A humanoid's thigh swings in a yoke under the hip. This is the yoke's inner side: it joins the pitch drive's output hub to the bridge above. Heights count from the pitch axis, depths from the hub's face outward.

- Hub: 74 mm across, with a pilot 47.96 mm in diameter and 2 mm high, eight M4 threads on a 62 mm circle (first at 22.5°) and a 4 mm dowel 31 mm below the axis.
- Bridge: from 73 to 93 mm up and out to 14 mm depth, with an open slot 24 mm wide. Two M4 screws cross the slot at 7 mm depth, 78.5 and 87.5 mm up.
- The thigh turns 1 mm inside the hub's face.
- Peak torque about the axis: 125 N m, besides about 600 N of the robot's weight when it stands on this leg alone, since the body's weight lies to this cheek's side.
- One shape for both legs; 200 a year.

The full 125 N m passes from a bolt circle into a slot, so I want one stiff plate with no joint in it. It is milled from 7075, 14 mm thick to match the bridge.

Round the hub it is a 78 mm disc. The eight screws share 125 / (0.031 × 8) = 504 N each, and their heads sink until 4 mm of plate is left under them. The pilot recess is 2.3 mm deep, so the plate seats on the hub's face and not on the pilot.

Upward the plate narrows to a 23.96 mm tongue for the slot. Shoulders beside the tongue bear on the bridge's underside, so flanks and shoulders take the torque and the weight, and the two M4 screws hold the tongue in. A chamfer leads it in.

Between hub and tongue a pocket 8 mm deep saves weight from the outer face; 6 mm of web and the full-depth edges stay. The shape is symmetrical front to back, so it fits either leg.

The model, in OpenSCAD:

```openscad
/* Inner cheek, as on the left leg. The pitch axis is the x axis, and z points up.

The hub's face lies at x = -47, and depth runs from there toward -x. */

$fn = 96;
eps = 0.01;

HIP_DROP = 140;
CLEAR = 4.5;  // ISO 273 medium
CLOSE = 4.3;  // ISO 273 fine
COUNTERBORE = 7.5;
SLIP = 0.04;
PIN_FIT = 0.02;

bolts = 8;
hub_pcd = 62;
pilot = 48;
bore = 40;

SPIGOT_H = 2;
HUB_DOWEL_HOLE = 4 + PIN_FIT;
CRADLE_FLOOR = -46;
YOKE_IN = 47;
YOKE_OUT = 61;
BRIDGE_H = 20;
TONGUE = 12;
BRIDGE_Z = CRADLE_FLOOR - 1;
TONGUE_BOLTS = [for (z = [5.5, 14.5]) [-(YOKE_IN + YOKE_OUT) / 2, BRIDGE_Z - z + HIP_DROP]];

thick = YOKE_OUT - YOKE_IN;
top = HIP_DROP + BRIDGE_Z;
shoulder = top - BRIDGE_H;
tongue = TONGUE - SLIP / 2;


// Extrudes a (y, z) sketch between two depths from the hub's face.
module prism_x(a, b) {
    translate([-YOKE_IN - b, 0, 0])
        rotate([90, 0, 90])
            linear_extrude(b - a)
                children();
}

// Extrudes an (x, z) sketch across the tongue.
module prism_y() {
    rotate([90, 0, 0])
        linear_extrude(2 * TONGUE, center = true)
            children();
}

// Two round ends and the tangents between them.
module lever(da, b, db) {
    hull() {
        circle(d = da, $fn = 192);
        translate(b) circle(d = db, $fn = 192);
    }
}

module bolt_circle(d) {
    for (k = [0 : bolts - 1])
        rotate((k + 0.5) * 360 / bolts)
            translate([hub_pcd / 2, 0])
                circle(d = d);
}

// A bore that takes a spigot, with its lead-in.
module seat(d, depth) {
    translate([-YOKE_IN, 0, 0])
        rotate([90, 0, 90])
            rotate_extrude()
                polygon([
                    [0, -depth], [d / 2, -depth], [d / 2, -0.3],
                    [d / 2 + 0.3 + eps, eps], [0, eps]
                ]);
}

// A link bolts to a module's hub: pilot recess, cable bore, dowel hole and bolt circle.
module hub_seat() {
    seat(pilot, SPIGOT_H + 0.3);
    prism_x(-eps, thick + eps) {
        circle(d = bore);
        translate([0, -hub_pcd / 2]) circle(d = HUB_DOWEL_HOLE);  // the dowel that gives the joint its zero
        bolt_circle(CLEAR);
    }
    prism_x(4, thick + eps) bolt_circle(COUNTERBORE);
}

// About the hip's pitch axis; its tongue is bolted into the bridge.
module yoke_cheek() {
    difference() {
        prism_x(0, thick)
            intersection() {
                lever(78, [0, shoulder], 46);
                polygon([
                    [50, -50], [50, shoulder], [tongue, shoulder], [tongue, top - 1.5], [tongue - 1, top - 0.5],
                    [1 - tongue, top - 0.5], [-tongue, top - 1.5], [-tongue, shoulder], [-50, shoulder], [-50, -50]
                ]);
            }

        // lead-in
        prism_y()
            polygon([
                [1 - YOKE_IN, top - 2.5], [1 - YOKE_IN, top + 0.5], [-YOKE_IN - 2, top + 0.5]
            ]);

        prism_x(6, thick + eps)
            offset(r = 5.5) offset(delta = -5.5)
                polygon([[20, 42], [14, shoulder - 7], [-14, shoulder - 7], [-20, 42]]);

        prism_y()
            for (p = TONGUE_BOLTS)
                translate(p) circle(d = CLOSE);
    }
}

difference() {
    yoke_cheek();
    hub_seat();
}
```
